- Finger grip for a lens clamp, turned with up to 1.5 N m, often in gloves.
- It is permanently joined to an aluminium stem. Datum: the stem's bearing face. The stem is 10 mm across, then has a knurled head of 13 mm from 12.5 to 26 mm.
- The lens's mounting face passes 13.7 mm above the stem's axis, and a lens foot may overhang the grip.
- The first 10 mm of the stem stay bare.
- A cap 14.6 mm across and 1 mm thick is glued on the stem's outer end and should finish flush.
- It may not pull off when the user tugs it outward.
- Sun, rain and frost; 1,500 a year.

The lens foot above sets the size: the corners reach 11.2 mm from the axis, which leaves 2.5 mm under the mounting face. At this small diameter a round grip would slip, so it is a hexagon 19.4 mm across its flats. The flats are slightly hollow, with a 40 mm radius, and turning the grip takes 1.5 / 0.0194 = 77 N a side along the flats. Fingers that press square on the flats near the corners have a lever of only about 5 mm, so without friction they need 1.5 / (2 × 0.005) = 150 N a side.

PA6-GF30 is moulded straight over the stem. The knurl takes the torque. The plastic also closes in behind the 13 mm head, from 10 to 12.5 mm, so a pull outward bears on a metal shoulder.

The grip ends at 27 mm, with a 15 mm recess 1 mm deep for the cap. Its widest line, at 14 mm, is the parting line. The flats have 1 degree of draft from there both ways, and a cone narrows the inner end to 9 mm radius. The gate sits on a corner, out of the hollows where the fingers rest.

The part in OpenSCAD (millimetres):

```openscad
/* Clamp knob. */

$fn = 96;

DRAFT = 1;
CAP_T = 1;
STEM_D = 10;
GRIP_R = 11.2;
GRIP_START = 10;
GRIP_PARTING = 14;
GRIP_END = 27;
GRIP_NOSE_R = 9;
GRIP_EDGE = 2;
GRIP_FLATS = 6;
GRIP_AF = 19.4;
GRIP_HOLLOW_R = 40;
STEM_HEAD_D = 13;
STEM_HEAD_Z = 12.5;
GRIP_CAP_D = 15;
STEM_L = GRIP_END - CAP_T;

slope = tan(DRAFT);

// centre of the rounded top edge, tangent to the drafted wall and the top
edge_z = GRIP_END - GRIP_EDGE;
edge_r = GRIP_R - slope * (edge_z - GRIP_PARTING) - GRIP_EDGE / cos(DRAFT);
edge_steps = $fn / 4;

module knob() {
    rotate_extrude()
        polygon(concat(
            [
                [STEM_D / 2, GRIP_START],
                [GRIP_NOSE_R, GRIP_START],
                [GRIP_R, GRIP_PARTING]
            ],
            [
                for (i = [0 : edge_steps])
                    let (a = DRAFT + (90 - DRAFT) * i / edge_steps)
                    [edge_r + GRIP_EDGE * cos(a), edge_z + GRIP_EDGE * sin(a)]
            ],
            [
                [GRIP_CAP_D / 2, GRIP_END],
                [GRIP_CAP_D / 2, STEM_L],
                [STEM_HEAD_D / 2, STEM_L],
                [STEM_HEAD_D / 2, STEM_HEAD_Z],
                [STEM_D / 2, STEM_HEAD_Z]
            ]
        ));
}

// widens up and down from the parting line
module flat() {
    end_r = GRIP_HOLLOW_R + slope * GRIP_END;
    translate([GRIP_AF / 2 + GRIP_HOLLOW_R, 0, GRIP_PARTING])
        rotate_extrude($fn = 360)
            polygon([
                [0, -GRIP_END],
                [end_r, -GRIP_END],
                [GRIP_HOLLOW_R, 0],
                [end_r, GRIP_END],
                [0, GRIP_END]
            ]);
}

difference() {
    knob();
    for (k = [0 : GRIP_FLATS - 1])
        rotate([0, 0, 360 * k / GRIP_FLATS])
            flat();
}
```
